Design the shaft of a 400 W servo motor that drives a belt. Positions are from the rear bearing's rear face, toward the output.

- Rear bearing: bore 10, 0 to 8 mm, inner ring 15.1 outside. Front bearing: bore 15, 85.8 to 96.8 mm, inner ring 21.4 outside. Both turn with the shaft without creeping.
- Two magnet rings, bore 18.1, outside 24, fill 25.8 to 77.8 mm. They are glued on and need iron behind them.
- Output: plain 14 h6, ending at 127.8 mm, through a fixed 15 mm hole at 98.8 to 100.8 mm.
- Behind the rear bearing, an encoder hub with a 6 mm bore, 6.95 deep, is drawn against the bearing's inner ring by an M3 x 8 screw. The screw's head bears 8.45 mm behind that ring.
- Loads: 245 N radially at 117.1 mm, 98 N along the shaft, 2.9 N m, 4500 rpm.
- Quantity: 20,000 a year.

The belt load acts 25.8 mm beyond the front bearing's centre and bends the shaft with 6.3 N m. On the 15 mm journal that is 19 MPa, so plain C45 is ample. I turn it from bar and grind journals, stub and output end in one holding, so that encoder, bearings and pulley run on one axis. That holding is between centres, so each end needs one. A plain M3 hole in the stub would give the grinder's centre only a sharp edge to run on, so its mouth has a 60° countersink, 4 mm across; the hub's screw still keeps over 4 mm of thread.

The magnets slide on from the front over an 18 mm seat and stop against a collar 21 mm across and 2 mm wide. The same 18 mm forms the front bearing's shoulder. A 13 mm neck is the rear bearing's shoulder. Both journals are drawn 0.004 mm over the bore for a light press fit.

The rear journal starts 0.3 mm inside its bearing, so the encoder hub meets the ring and not the shaft. The stub is 5.98 mm across and 6.5 mm long, with an M3 thread 7.5 mm deep. It stops short of the hub's end wall, so the screw's pull goes into the ring.

The part in FreeCAD (millimetres):

```python
"""Shaft. z = 0 is the rear end, 6.2 mm behind the rear bearing's rear face.
Constants named _Z or _TOP are heights in the whole motor, where that face lies at 28.2."""

import FreeCAD as App
import Part
from FreeCAD import Vector
from math import radians, tan

COVER_H = 31.7
GASKET_GAP = 0.8
BRACKET_PLATE = 3.5
FRAME_L = 80
FLANGE_H = 10
FRAME_Z = COVER_H + GASKET_GAP + BRACKET_PLATE
FLANGE_Z = FRAME_Z + FRAME_L
MOUNT_Z = FLANGE_Z + FLANGE_H
DRAFT = 1
LEAD_IN = 0.3
SLIP = 0.02  # play of a spigot in its register
BEARING_GRIP = 0.004  # k5 journals; both bearings have C3 clearance, of which 0.002 to 0.02 remains
PITCH = {2: 0.4, 2.5: 0.45, 3: 0.5, 4: 0.7}
SPIGOT_H = 2
WAVE_GAP = 2  # working height of the wave washer
CORE_Z = 54
FRONT_BEARING = (15, 35, 11, 21.4)  # 6202
REAR_BEARING = (10, 26, 8, 15.1)  # 6000
FRONT_BEARING_Z = FLANGE_Z - SPIGOT_H
FRONT_BEARING_TOP = FRONT_BEARING_Z + FRONT_BEARING[2]
REAR_PROUD = 0.2  # the ring stands above its seat, so that the retainer clamps it at any tolerance
REAR_BEARING_TOP = FRAME_Z + REAR_PROUD
REAR_BEARING_Z = REAR_BEARING_TOP - REAR_BEARING[2]
SHAFT_D, SHAFT_OUT = 14, 30  # 14 h6, ends 30 from the mounting face
STUB_D, STUB_L, STUB_THREAD = 6, 6.5, 7.5
JOURNAL_SHORT = 0.3  # the rear journal ends inside its bearing, so that the hub clamps the ring
SHAFT_Z = REAR_BEARING_Z + JOURNAL_SHORT - STUB_L
SHAFT_L = MOUNT_Z + SHAFT_OUT - SHAFT_Z
NECK_D, COLLAR_D, COLLAR_L, YOKE_D = 13, 21, 2, 18


def lean(height, angle=DRAFT):
    return height * tan(radians(angle))


def half_section(points):
    """A profile of (radius, height) points, to be revolved about z."""
    corners = [Vector(r, 0, z) for r, z in points]
    return Part.Face(Part.makePolygon(corners + corners[:1]))


def blind_thread(d, depth):
    """The tool for a blind tapped hole that goes down from z = 0: thread, three more pitches of tap drill, drill point."""
    core, drilled = (d - PITCH[d]) / 2, depth + 3 * PITCH[d]
    profile = half_section([(0, 0), (d / 2, 0), (d / 2, -depth), (core, -depth), (core, -drilled), (0, -drilled - lean(core, 20))])
    return profile.revolve(Vector(0, 0, 0), Vector(0, 0, 1), 360)


SHAFT_STEPS = [  # diameter and upper end of each step, from the rear end
    (STUB_D - SLIP, STUB_L),
    (REAR_BEARING[0] + BEARING_GRIP, REAR_BEARING_TOP - SHAFT_Z),
    (NECK_D, CORE_Z - COLLAR_L - SHAFT_Z),
    (COLLAR_D, CORE_Z - SHAFT_Z),
    (YOKE_D, FRONT_BEARING_Z - SHAFT_Z),
    (FRONT_BEARING[0] + BEARING_GRIP, FRONT_BEARING_TOP + WAVE_GAP / 2 - SHAFT_Z),
    (SHAFT_D, SHAFT_L),
]
CENTRE_D = 3  # centre hole in the output end
STUB_CENTRE_D = 4  # countersink in the mouth of the stub's thread, the centre for grinding at the rear end

start = 0
points = [(0, 0)]
for d, end in SHAFT_STEPS:
    points += [(d / 2, start), (d / 2, end)]
    start = end
points.append((0, SHAFT_L))
shaft = half_section(points).revolve(Vector(0, 0, 0), Vector(0, 0, 1), 360)

# the outer edge of every flat face
corners = [max(face.Edges, key=lambda e: e.Length) for face in shaft.Faces if isinstance(face.Surface, Part.Plane)]
shaft = shaft.makeChamfer(LEAD_IN, corners)

shaft = shaft.cut(blind_thread(3, STUB_THREAD).rotated(Vector(0, 0, 0), Vector(1, 0, 0), 180))
shaft = shaft.cut(Part.makeCone(CENTRE_D / 2, 0, lean(CENTRE_D / 2, 60), Vector(0, 0, SHAFT_L), Vector(0, 0, -1)))
shaft = shaft.cut(Part.makeCone(STUB_CENTRE_D / 2, 0, lean(STUB_CENTRE_D / 2, 60)))

result = shaft
Part.show(result)
```
